- Centres an exchangeable hand on the end of a robot's forearm, while the hand's wires pass through the middle.
- Wrist block: 10 mm thick, with a reamed 14 mm through bore. The piece stays in it for good.
- Hand: a 14.4 mm bore, 14 mm deep, in a flange that comes up against the block's outer face. Screws round it hold the hand on. The bore is closed all round only in the flange's 6 mm; beyond that it is open on two opposite sides, and the wires leave by the wider opening.
- Wires: three, ending in a plug 7.8 x 4.5 mm that must pass without being taken apart.
- Side load: up to 60 N when somebody pulls on the hand.
- Indoors; hands are changed now and then. Ten a year.

A short tube does both jobs. I turn it from 6061-T6, like the block it sits in, to 14.05 mm outside. That is 0.05 mm over the reamed bore, so it presses in and needs no screw or glue.

It is 22 mm long: 10 mm fill the block and 12 mm stand out, which stays 2 mm short of the bottom of the hand's bore. The hand has 0.35 mm of play on it, enough to find its place by feel before the screws clamp it.

The plug sets the inside. Its diagonal is √(7.8² + 4.5²) = 9.0 mm, so I bore 10.5 mm and still keep a wall of nearly 1.8 mm. All four edges have 0.4 mm lead-ins, which start the press fit and spare the wires. Under 60 N the projecting part bears about 0.7 MPa, counting only the 6 mm inside the hand's flange.

CAD program (CadQuery, mm):

```python
"""Wrist spigot."""

import cadquery as cq

LEAD_IN = 0.4
WRIST_BORE = 14
WRIST_SPIGOT = [(WRIST_BORE + 0.05, 22)], [(10.5, 22)]

[(diameter, length)], [(bore, _)] = WRIST_SPIGOT

ring = (
    cq.Workplane("XY")
    .circle(diameter / 2)
    .circle(bore / 2)
    .extrude(length)
    .faces("<Z or >Z")
    .edges()
    .chamfer(LEAD_IN)
)

result = ring
```
